The camera's tilt belt needs a tensioner that a fitter sets once and locks.

The belt is 4 mm wide and runs from 1.5 to 5.5 mm above the flat side of the head. Between its pulleys it has a straight span of 59 mm. The head has metal for one fixing point, 28 mm along the span from the small pulley and 3.5 mm outside the slack belt's back. A cover closes the space 7 mm above the flat side.

Scatter in belt length and pulley centres leaves up to 0.7 mm of slack. The belt pulls with at most 40 N and moves slowly, 30° a second at the tilt axis. The space is dry and filled with nitrogen. 100 crawlers a year, one tensioner in each.

With room for only one fixing point, the simplest tensioner is an eccentric disc that turns about its own screw. It is turned from C360 brass, which machines fast and gives the belt's back a smooth face to slide on.

The disc is 12 mm across with its screw hole 2.5 mm off centre. Its rim is therefore 3.5 to 8.5 mm from the screw: at one end of its turn it just touches the belt, at the other it presses it in by 5 mm. Over a 59 mm span that takes up about 0.8 mm.

It is 6.4 mm high, so it overlaps the belt by 0.9 mm and clears the cover by 0.6 mm. A countersunk M2.5 screw keeps the top flush and locks the setting. The belt pushes back with about 40 N × 0.34 rad = 14 N. Both rims have 0.3 mm chamfers, so no edge cuts the belt.

A smooth disc with a flush top gives the fitter nothing to turn or hold it by, and the screw's head can drag it round and spoil the setting as it tightens. So the top has a blind hole for a 2 mm pin: 2.1 mm across, 4 mm deep and 5.5 mm from the screw, on the line through the disc's centre. With the pin the fitter turns the disc against the belt, and holds it there while the screw is tightened. At least 1.6 mm of brass is left between this hole and the countersink, the rim and the underside.

The model, in build123d:

```python
"""Belt cam. Turned about its screw, it takes up to 0.8 mm of slack out of the belt."""

import math
from typing import NamedTuple
from build123d import *

ADD = Mode.ADD
CUT = Mode.SUBTRACT
X, Y, Z = Vector(1, 0, 0), Vector(0, 1, 0), Vector(0, 0, 1)
HERE = Location()


def spot(at, way, turn=0):
    """A place at a point, with its z axis along a main direction."""
    return Location(Plane(at, x_dir=Y if abs(way.X) > 0.5 else X, z_dir=way)) * Rot(0, 0, turn)


class Screws(NamedTuple):
    """A set of like screws. grip: from the head's seat to the mouth of the thread. sealed: with an O-ring under the head.
    They go in with medium thread locker."""

    kind: str
    d: float
    length: float
    grip: float
    seats: list
    sealed: bool = False

    def at(self, *places):
        return self._replace(seats=[place * seat for place in places for seat in self.seats])

    def seen_from(self, place):
        return self.at(place.inverse())


def screws(kind, d, length, grip, way, points, sealed=False):
    return Screws(kind, d, length, grip, [spot(p, way) for p in points], sealed)


FLAT = "Flat screw"
CLEARANCE = {2: 2.4, 2.5: 2.9, 3: 3.4, 4: 4.5, 5: 5.5, 6: 6.6}
COUNTERBORE = {2: 4.2, 2.5: 5.1, 3: 6.2, 4: 7.8, 5: 9.5, 6: 11}
CAM_D = 12
CAM_THROW = 2.5
CAM_T = 6.4
CAM_PIN_HOLE = (2.1, 4)  # diameter and depth, for the 2 mm pin that turns the cam and holds it while its screw is tightened
CAM_PIN_ARM = 5.5  # from the screw to the pin
CAM_SCREW = screws(FLAT, 2.5, 10, CAM_T, Z, [(0, CAM_THROW, CAM_T)])


def outline(*corners):
    """A face through corners (x, y), or (x, y, radius) where one is rounded."""
    points, ends, edges = [Vector(*c[:2]) for c in corners], [], []
    for k, (corner, p) in enumerate(zip(corners, points)):
        a, b = (points[k - 1] - p).normalized(), (points[(k + 1) % len(points)] - p).normalized()
        r, half = corner[2] if len(corner) > 2 else 0, math.acos(max(-1, a.dot(b))) / 2
        ends.append((p + a * r / math.tan(half), p + b * r / math.tan(half)))
        if r:
            edges.append(Edge.make_three_point_arc(ends[-1][0], p + (a + b).normalized() * (r / math.sin(half) - r), ends[-1][1]))
    edges += [Edge.make_line(ends[k - 1][1], ends[k][0]) for k in range(len(ends)) if (ends[k - 1][1] - ends[k][0]).length > 1e-6]
    return facing_up(edges)


def facing_up(edges):
    face = Face(Wire.combine(edges)[0])
    return face if face.normal_at().Z > 0 else -face


def lathe_section(profile):
    """A half section through (diameter, z), or (diameter, z, chamfer)."""
    points, corners = [Vector(p[0] / 2, p[1]) for p in profile], []
    for k, (step, p) in enumerate(zip(profile, points)):
        near = (points[k - 1], points[(k + 1) % len(points)])
        corners += [p + (q - p).normalized() * step[2] for q in near] if len(step) > 2 else [p]
    return Plane.XZ * outline(*[(c.X, c.Y) for c in corners])


def turned(*profile, at=(HERE,), mode=ADD):
    """A profile revolved about the z axis of each place."""
    shape = revolve(lathe_section(profile), Axis.Z, mode=Mode.PRIVATE)
    add([place * shape for place in at], mode=mode)


def clear(set_, sunk=0):
    """Clearance holes for a set of screws, countersunk, or counterbored up to sunk above the seat."""
    d, head = CLEARANCE[set_.d], 2.24 * set_.d if set_.kind == FLAT else COUNTERBORE[set_.d]
    mouth = [(0, sunk), (head, sunk)] if sunk else [(0, 0)]
    turned(*mouth, (head, 0), (d, -(head - d) / 2 if set_.kind == FLAT else 0), (d, -set_.grip - 0.5), (0, -set_.grip - 0.5), at=set_.seats, mode=CUT)


with BuildPart() as cam:
    turned((0, 0), (CAM_D, 0, 0.3), (CAM_D, CAM_T, 0.3), (0, CAM_T))
    clear(CAM_SCREW)
    pin_d, floor = CAM_PIN_HOLE[0], CAM_T - CAM_PIN_HOLE[1]
    turned((0, CAM_T), (pin_d, CAM_T), (pin_d, floor), (0, floor - 0.3 * pin_d), at=[Pos(0, CAM_THROW - CAM_PIN_ARM, 0)], mode=CUT)

result = cam.part
```
